This tube carries water to a nozzle's outlet and guides the sleeve that shapes the spray. It seats by a shoulder in a body with a 90 mm bore and M85 × 1.5 thread. Ahead of that shoulder, a 4 mm dog-point screw locks it at 12 mm. A baffle with a 94 mm rim stands at 105.9 mm; the ring gap there must be about 650 mm², growing to 1,650 mm² when the baffle moves 3.8 mm forward.

The spray sleeve has bores of 90 and 127 mm, with the step between them at 74 mm. It moves 19.6 mm forward in 110 degrees, clockwise from the inlet, driven by a 7.85 mm round-nosed screw that starts at 56 mm and reaches in to 42.2 mm radius. Hands can load that screw with 1,100 N at the stops. No water may pass the 127 mm bore. Pressure reaches 10.3 bar; 500 a year.

Turned from 6061-T6, milled and hard anodised, the tube has an 89.85 mm outside and a 76 mm bore. Its mouth flares at 60 degrees half angle, which gives the asked growth of the gap: 2.17 mm square to the lip at the start, 5.44 mm after 3.8 mm of travel.

The lip is 126.85 mm across with two O-rings of 3 mm cord, squeezed 12%. It is 16 mm long, so the sleeve's step stops 1.4 mm short of it.

A helical groove, 8 mm wide with 64 mm lead, drives the sleeve, and its blind ends are the stops. The nose meets an end on about 20 mm²: 55 MPa at 1,100 N. Under the groove 3 mm remains, for 1.03 × 76 / 6 = 13 MPa of hoop stress.

One more O-ring seals in the body. Two 6 mm blind holes take a pin spanner.

The part in FreeCAD (millimetres):

```python
"""Tip body. The lip's front face is at z = 0 and z runs toward the inlet; the shoulder that the brief measures from is at z = 111."""

import FreeCAD as App
import Part
from FreeCAD import Vector
from math import radians, sin, tan

STEM_X = -21
LIP_X = 3
BODY_X = 96
PLAY = 0.15
DOG_D, DOG_L, SPANNER_HOLE = 4, 3, (6, 3)  # the body set screw's point; holes for a DIN 1810 B pin spanner
BARREL_D, WATER_D, BODY_THREAD = 90, 76, (85, 1.5)
MOUTH_L, BODY_THREAD_Z, BODY_SET_Z = 18, 31, 6  # the set screw stands on the dry side of the O-ring
DISC_D = 94
RIM_Z = 30
FLARE, LOW_GAP = 60, 2.5  # half angle of the lip; gap along the axis at low flow, under pressure
NOTCH = 0.8  # the water's thrust draws the baffle this far forward, besides half the play
LIP_D, LIP_L, TIP_BODY_L = 127, 16, BODY_X + BODY_THREAD_Z - LIP_X
SHOULDER_Z = BODY_X + MOUTH_L - LIP_X
SEAT_Z = STEM_X + RIM_Z + LOW_GAP - NOTCH - PLAY / 2 - LIP_X
LIP_RING, LIP_RINGS_Z = (120, 3, 121.7), (4.5, 11.5)
BODY_RING, BODY_RING_Z = (84, 3, 85), SHOULDER_Z - 4
PATTERN_TURN, PATTERN_LEAD = 110, 64
TIP_BODY_OUTSIDE = [(LIP_D - PLAY, 0, -0.5), (LIP_D - PLAY, LIP_L, -0.5), (BARREL_D - PLAY, LIP_L, 2),
                    (BARREL_D - PLAY, SHOULDER_Z, -0.5), (BODY_THREAD[0], SHOULDER_Z), (BODY_THREAD[0], TIP_BODY_L, -1.2)]
TIP_BODY_BORE = [(DISC_D + 2 * SEAT_Z * tan(radians(FLARE)), 0),
                 (WATER_D, SEAT_Z + (DISC_D - WATER_D) / 2 / tan(radians(FLARE)), 8), (WATER_D, TIP_BODY_L, -1)]
TIP_BODY_RELIEF = (BODY_THREAD[0] - 2.2, SHOULDER_Z, SHOULDER_Z + 3)
TIP_BODY_HOLES = [(45, 86, *SPANNER_HOLE), (225, 86, *SPANNER_HOLE),
                  (180, BODY_X + BODY_SET_Z - LIP_X, DOG_D + 0.1, DOG_L)]  # the set screw's is spotted through the body once the thread is tight
DRIVE_Z = 58
DRIVE_ANGLE = 180
PATTERN_CAM = dict(w=8, r=BARREL_D / 2, z=DRIVE_Z - LIP_X, lead=PATTERN_LEAD, turn=PATTERN_TURN)


def outline(corners):
    """Half of the section of a turned shape."""
    points = [Vector(c[0] / 2, 0, c[1]) for c in corners]
    turns, ends = [], []
    for c, p, before, after in zip(corners, points, points[-1:] + points[:-1], points[1:] + points[:1]):
        size = c[2] if len(c) == 3 else 0  # a fillet's radius, or a chamfer with a minus sign
        u, v = (before - p).normalize(), (after - p).normalize()
        half = u.getAngle(v) / 2
        setback = size / tan(half) if size > 0 else -size
        start, end = p + u * setback, p + v * setback
        if size > 0:
            middle = p + (u + v).normalize() * (size / sin(half) - size)
            turns.append([Part.Arc(start, middle, end).toShape()])
        elif size < 0:
            turns.append([Part.LineSegment(start, end).toShape()])
        else:
            turns.append([])
        ends += [start, end]
    edges = []
    for turn, a, b in zip(turns, ends[1::2], ends[2::2] + ends[:1]):
        edges += turn + [Part.LineSegment(a, b).toShape()]
    return Part.Face(Part.Wire(edges))


def band(d1, d2, z1, z2):
    base = Vector(0, 0, z1)
    return Part.makeCylinder(d2 / 2, z2 - z1, base).cut(Part.makeCylinder(d1 / 2, z2 - z1, base))


def ring_groove(ring, z):
    """Floor diameter and flanks of the groove for an O-ring on a shaft."""
    _, cord, floor = ring
    return floor, z - cord / 1.5, z + cord / 1.5


def blind_hole(d, angle, z, hole_d, depth):
    """Drilled toward the axis from a round of diameter d."""
    floor = d / 2 - depth
    points = [Vector(floor - 0.3 * hole_d, 0, 0), Vector(d / 2 + 1, 0, 0),
              Vector(d / 2 + 1, hole_d / 2, 0), Vector(floor, hole_d / 2, 0)]
    hole = Part.Face(Part.makePolygon(points + points[:1])).revolve(Vector(0, 0, 0), Vector(1, 0, 0), 360)
    hole.rotate(Vector(0, 0, 0), Vector(0, 0, 1), angle)
    hole.translate(Vector(0, 0, z))
    return hole


def cam_plunge(w, arc):
    """The cam groove's section, turned about the screw's axis."""
    bottom, side = Vector(0, 0, -w / 2), Vector(w / 2, 0, 0)
    corner, top = Vector(w / 2, 0, w / 2), Vector(0, 0, w / 2)
    section = Part.Wire([
        Part.Arc(bottom, Vector(w / 2 * 0.5 ** 0.5, 0, -w / 2 * 0.5 ** 0.5), side).toShape(),
        Part.LineSegment(side, corner).toShape(),
        Part.LineSegment(corner, top).toShape(),
        Part.LineSegment(top, bottom).toShape(),
    ])
    return Part.Face(section).revolve(Vector(0, 0, 0), Vector(0, 0, 1), arc)


def cam_groove(cam, angle):
    """Round below its centre line, with straight flanks above."""
    w, lead = cam["w"], cam["lead"]
    path = Part.makeHelix(lead, lead * cam["turn"] / 360, cam["r"])
    path.Placement = (
        App.Placement(Vector(0, 0, cam["z"]), App.Rotation(Vector(0, 0, 1), angle))
        * App.Placement(Vector(0, 0, 0), App.Rotation(Vector(1, 0, 0), 180))
    )
    path = Part.Wire(path.Edges)
    edge = path.Edges[0]
    ends = []
    for end, way in ((edge.FirstParameter, -1), (edge.LastParameter, 1)):
        place = edge.valueAt(end)
        outward = Vector(place.x, place.y, 0).normalize()
        along = edge.tangentAt(end) * way
        ends.append(App.Placement(place, App.Rotation(along.cross(outward), along, outward, "ZXY")))
    left, right = Vector(-w / 2, 0, 0), Vector(w / 2, 0, 0)
    top_right, top_left = Vector(w / 2, 0, w / 2), Vector(-w / 2, 0, w / 2)
    section = Part.Wire([
        Part.Arc(left, Vector(0, 0, -w / 2), right).toShape(),
        Part.LineSegment(right, top_right).toShape(),
        Part.LineSegment(top_right, top_left).toShape(),
        Part.LineSegment(top_left, left).toShape(),
    ])
    section.Placement = ends[0]
    groove = path.makePipeShell([section], True, True)
    for placement in ends:
        cap = cam_plunge(w, 180)
        cap.Placement = placement
        groove = groove.fuse(cap)
    return groove


tip = outline(TIP_BODY_OUTSIDE + TIP_BODY_BORE[::-1]).revolve(Vector(0, 0, 0), Vector(0, 0, 1), 360)
for groove in [TIP_BODY_RELIEF, ring_groove(BODY_RING, BODY_RING_Z)] + [ring_groove(LIP_RING, z) for z in LIP_RINGS_Z]:
    floor, z1, z2 = groove
    tip = tip.cut(band(floor, LIP_D, z1, z2))
tip = tip.cut(cam_groove(PATTERN_CAM, DRIVE_ANGLE))
for hole in TIP_BODY_HOLES:
    tip = tip.cut(blind_hole(BARREL_D - PLAY, *hole))

result = tip.removeSplitter()
Part.show(result)
```
